- Two of these plates, inner faces 30 apart, form the arm between a gimbal's roll motor and pitch motor.
- Datum: x along the pitch axis, y rearward from it. The roll axis is at x = 4. The plates lie above and below both axes.
- Roll side: a cross plate at y = 43 to 45 with tabs 7 wide and 2 long, at x = -3.5 and 11.5.
- Pitch side: a cross plate at x = 36 to 38 with one tab, y = 29 to 41, 2 long.
- A camera cradle turns about the pitch axis. It sweeps a radius of 31 from x = -34 to 26, and 38 between x = -19 and 1.
- The fixed mast begins at y = 51.
- Seven thin wires cross the outside of the lower plate near x = 4 and must be held there.
- Load: 0.2 kg near x = 4, y = 0, at 5 g.
- Low weight and cost; 4,000 a year.

The arm has to turn a corner, from a plate across the roll axis to one across the pitch axis, and stay clear of the cradle. Two flat plates held 30 mm apart make a stiff box for little weight, so each can be 2 mm phenolic laminate, routed.

The front edge lies at y = 36.5 by the roll axis. With the plate 15 mm off the pitch axis, that edge is 39.5 mm from it, against a sweep of 38. The back edge stops at y = 47, 4 mm short of the mast.

Slots 0.1 mm over the tabs leave room for epoxy, and drilled corner reliefs let the tabs seat.

Three Ø3.2 holes take screws into standoffs: one beside the pitch cross plate and one on each side of the roll cross plate. They clamp both joints while the glue sets.

Two Ø3 holes, 7.4 mm apart at y = 39.8, take a cable tie. Both plates have them, so one shape serves above and below.

CAD program (build123d, mm):

```python
"""Arm plate."""

from build123d import *

ROLL_OFFSET = 4  # the roll axis runs through the centre of mass of arm, cradle and camera
PLATE = 2
SLOT_PLAY = 0.1  # room for the epoxy that bonds the tabs of mast, arm and cradle
RELIEF, RELIEF_INSET = 0.9, 0.25  # drilled into square inside corners, so that tabs seat
M3_CLEAR = 3.2
MOTOR_LENGTH = 25
CAGE_GAP = 10
PITCH_FACE, ROLL_FACE = 48, 70  # where the stators are bolted
ROLL_BELL = ROLL_FACE - MOTOR_LENGTH
PITCH_CAGE = PITCH_FACE - CAGE_GAP
ARM_POSTS = [(43, 29), (18, 39), (-20, 43)]
ARM_EAR, ARM_SIDE, ARM_BACK = 4, 40.5, 47
ARM_ROOT_FRONT = 36.5
CAGE_TAB_AT = 35
CAGE_TAB = 12
ROLL_TAB_AT = 7.5
ROLL_TAB = 7
TIE_AT, TIE_SPAN, TIE_HOLE = 39.8, 7.4, 3


def profile(corners):
    """A face through corners (x, y, radius)."""
    with BuildSketch() as face:
        with BuildLine():
            FilletPolyline([c[:2] for c in corners], radius=[c[2] for c in corners], close=True)
        make_face()
    return face.sketch


def square_corners(sketch):
    """The sharp inside corners of a sketch, each moved to where its relief is drilled."""
    face, found = sketch.face(), []
    lines = face.edges().filter_by(GeomType.LINE)
    for vertex in face.vertices():
        at = Vector(vertex)
        ways = [(e @ 0.5 - at).normalized() for e in lines if min((e @ 0 - at).length, (e @ 1 - at).length) < 1e-5]
        if len(ways) == 2 and abs(ways[0].dot(ways[1])) < 1e-3 and not face.is_inside(at + (ways[0] + ways[1]) * 0.05):
            found.append(at + (ways[0] + ways[1]) * RELIEF_INSET)
    return found


(ear_x, ear_y), (post_x, post_y), (end_x, end_y) = ARM_POSTS
front, cage_x = post_y - ARM_EAR, PITCH_CAGE - PLATE / 2
outline = profile([
    (ear_x + ARM_EAR, ear_y - ARM_EAR, 3.9), (ear_x + ARM_EAR, ear_y + ARM_EAR, 3.9), (ARM_SIDE, ear_y + ARM_EAR, 1.5), (ARM_SIDE, ARM_BACK, ARM_EAR),
    (end_x - ARM_EAR, ARM_BACK, 3.9), (end_x - ARM_EAR, end_y - ARM_EAR, 3.9), (end_x + 2 * ARM_EAR, end_y - ARM_EAR, 10),
    (end_x + 4 * ARM_EAR, ARM_ROOT_FRONT, 10), (post_x - 2 * ARM_EAR, ARM_ROOT_FRONT, 10),
    (post_x + ARM_EAR, front - 2, 10), (cage_x - ARM_EAR, ear_y - ARM_EAR, 4)])
with BuildPart() as arm:
    with BuildSketch() as sketch:
        add(outline)
        with Locations((cage_x, CAGE_TAB_AT)):
            Rectangle(PLATE + SLOT_PLAY, CAGE_TAB + SLOT_PLAY, mode=Mode.SUBTRACT)
        with Locations((ROLL_OFFSET, ROLL_BELL - PLATE / 2)), GridLocations(2 * ROLL_TAB_AT, 0, 2, 1):
            Rectangle(ROLL_TAB + SLOT_PLAY, PLATE + SLOT_PLAY, mode=Mode.SUBTRACT)
    extrude(amount=PLATE)
    with Locations(square_corners(sketch.sketch)):
        Hole(RELIEF / 2)
    with Locations(ARM_POSTS):
        Hole(M3_CLEAR / 2)
    with Locations((ROLL_OFFSET, TIE_AT)), GridLocations(TIE_SPAN, 0, 2, 1):
        Hole(TIE_HOLE / 2)

result = arm.part
```
